- Supports the free side of a robot's bending wrist, opposite its reducer.
- Datum: outer seat face of the fork's cheek, on the bending axis; inward is positive.
- Cheek: 10 mm thick, 62 mm bore, eight M3 threads on a 69 circle.
- Bearing 25 × 37 × 7 lies from 1 to 8 and must go in from the wrist's side. The reducer alone locates the wrist lengthwise.
- A 25 mm trunnion passes through and ends 4 mm outside the datum.
- Room: the wrist body turns at 12; a belt pulley begins 9.5 outside. Screw heads count.
- Load: about 175 N across the axis at rest, from 14 N m of overhang over the 80 mm between this bearing and the reducer's; more in a hard stop.
- Closed, dry belt space.
- One per robot, so 300 a year.

Bearing seat and spigot must run true to each other, so both are turned on one piece of 6061-T6. The load is small, and aluminium keeps weight off the end of the arm.

The spigot is 61.96 mm across and 8 mm long. It centres the cap in the cheek's bore and stops 4 mm short of the wrist body. The bearing's seat is 0.02 mm under the ring's 37 mm, for a press fit, and 7 mm deep. Behind it a 34 mm opening leaves a 1.5 mm shoulder for the outer ring and 4.5 mm of room round the trunnion.

The flange is 76 mm across, which covers the 69 mm screw circle, and 6 mm thick. With 3 mm screw heads on top it ends 9 mm outside the cheek, half a millimetre short of the level where the pulley begins. The belt space is closed and dry, so the aluminium stays bare.

The part in build123d (millimetres):

```python
"""Bearing cap. Its axis is Y, which points outward; the cheek's outer seat face, the brief's datum, lies at y = 50."""

import math
from typing import NamedTuple
from build123d import *

def far(y, x=0, z=0):
    return Plane((x, y, z), (1, 0, 0), (0, 1, 0))


def polar(r, angle):
    return r * math.cos(math.radians(angle)), r * math.sin(math.radians(angle))


def circle_of(count, across):
    """A screw circle that straddles the axes."""
    return [polar(across / 2, 360 * (k + 0.5) / count) for k in range(count)]


PITCH = {3: 0.5, 4: 0.7, 5: 0.8, 6: 1, 8: 1.25, 10: 1.5, 12: 1.5}  # M12 is fine, for glands and fittings
TAP_DRILL = {3: 2.5, 4: 3.3, 5: 4.2, 6: 5, 8: 6.8, 10: 8.5, 12: 10.5}
CLEAR = {3: 3.4, 4: 4.5, 5: 5.5, 6: 6.6, 8: 9, 10: 11, 12: 13.5}
FIT = 0.04  # play of a pilot in its bore, taken off the pilot
PRESS, LIGHT_PRESS = 0.02, 0.012  # a bearing's outer ring in its seat, N7; the lighter one up to 18 across
LEAD = 0.5  # lead-in chamfer
POINT = 140  # drill point


class Holes(NamedTuple):
    """Equal holes that go in against the face's normal."""
    face: Plane
    spots: list
    d: float
    depth: float
    tapped: bool = False
    through: bool = True
    sink: tuple = ()  # counterbore: diameter, depth; countersink: diameter alone
    reamed: bool = False

    @property
    def drill(self):
        return TAP_DRILL[self.d] if self.tapped else self.d

    @property
    def drilled(self):
        """How far the drill's full diameter goes."""
        return self.depth + (0.5 if self.through else 3 * PITCH[self.d] if self.tapped else 0)

    def seats(self, above=0):
        """The places of screws that bear so far above the face, or in the counterbore."""
        sunk = self.sink[1] if len(self.sink) == 2 else 0
        return [self.face.location * Pos(u, v, above - sunk) for u, v in self.spots]

    def threads(self):
        return [{"male": False, "d": self.d, "pitch": PITCH[self.d], "from": list(s.position), "to": list((s * Pos(0, 0, -self.depth)).position)} for s in self.seats()]


def clearance(face, spots, m, depth, sink=()):
    return Holes(face, spots, CLEAR[m], depth, sink=sink)


class Wave(NamedTuple):
    rim: float
    body: float
    output: float
    pilot: float
    case_circle: float
    output_circle: float
    screw: int
    grams: float

    @property
    def case_spots(self):
        return circle_of(8, self.case_circle)

    @property
    def output_spots(self):
        return circle_of(8, self.output_circle)


WAVE_17 = Wave(76, 62, 47, 44, 69, 34, 3, 560)
CHEEK_FLOOR = 50
BEARING_6805 = (25, 37, 7)
CAP_IN = 42
CAP_OUT = CHEEK_FLOOR + 6
CAP_HOLES = clearance(far(CAP_OUT), WAVE_17.case_spots, 3, CAP_OUT - CHEEK_FLOOR)


def shape(*corners):
    """A sketch through corners (u, v), or (u, v, radius) where they are rounded."""
    with BuildSketch(mode=Mode.PRIVATE) as s:
        Polygon(*[c[:2] for c in corners], align=None)
        for u, v, r in (c for c in corners if len(c) == 3):
            fillet(s.vertices().sort_by_distance((u, v, 0))[0], r)
    return s.sketch


def spun(face, *profile, mode=Mode.ADD):
    """Revolves a profile of (radius, height) about the face's normal."""
    revolve(face.location * Plane.XZ.location * shape(*profile), Axis(face.origin, face.z_dir), mode=mode)


def drill(*patterns):
    cutters = []
    for h in patterns:
        tip = h.drill / 2 / math.tan(math.radians(POINT / 2))
        side = [(h.drill / 2, -h.drilled), (0, -h.drilled - tip)] if h.depth else [(0, -h.sink[1])]
        if h.tapped:
            side = [(h.d / 2, -h.drilled), (h.drill / 2, -h.drilled), side[1]] if h.through else [(h.d / 2, -h.depth), (h.drill / 2, -h.depth), *side]
        if len(h.sink) == 2:
            mouth = [(h.sink[0] / 2, 0.5), (h.sink[0] / 2, -h.sink[1])] + [(h.d / 2, -h.sink[1])] * bool(h.depth)
        elif h.sink:
            mouth = [(h.sink[0] / 2, 0.5), (h.sink[0] / 2, 0), (h.d / 2, (h.d - h.sink[0]) / 2)]
        else:
            mouth = [(h.d / 2, 0.5)]
        cutter = Solid.revolve((Plane.XZ * shape((0, 0.5), *mouth, *side)).face(), 360, Axis.Z)
        cutters += [h.face.location * Pos(u, v) * cutter for u, v in h.spots]
    add(cutters, mode=Mode.SUBTRACT)


def broken(*profile):
    """A profile whose corners (r, h, size) are chamfered."""
    out = []
    for before, corner, after in zip(profile[-1:] + profile[:-1], profile, profile[1:] + profile[:1]):
        here = Vector(corner[:2])
        ends = [here + (Vector(other[:2]) - here).normalized() * corner[2] for other in (before, after)] if len(corner) == 3 else [here]
        out += [(round(v.X, 3), round(v.Y, 3)) for v in ends]
    return out


def pilot(d):
    return (d - FIT) / 2


def seat_of(bearing):
    return (bearing[1] - (PRESS if bearing[1] > 18 else LIGHT_PRESS)) / 2


CAP_TURNED = broken((seat_of(BEARING_6805), CAP_IN, LEAD), (pilot(WAVE_17.body), CAP_IN, LEAD), (pilot(WAVE_17.body), CHEEK_FLOOR), (WAVE_17.rim / 2, CHEEK_FLOOR, LEAD), (WAVE_17.rim / 2, CAP_OUT, LEAD),
                    (17, CAP_OUT, LEAD), (17, CAP_IN + BEARING_6805[2]), (seat_of(BEARING_6805), CAP_IN + BEARING_6805[2]))

with BuildPart() as p:
    spun(far(0), *CAP_TURNED)
    drill(CAP_HOLES)

result = p.part
```
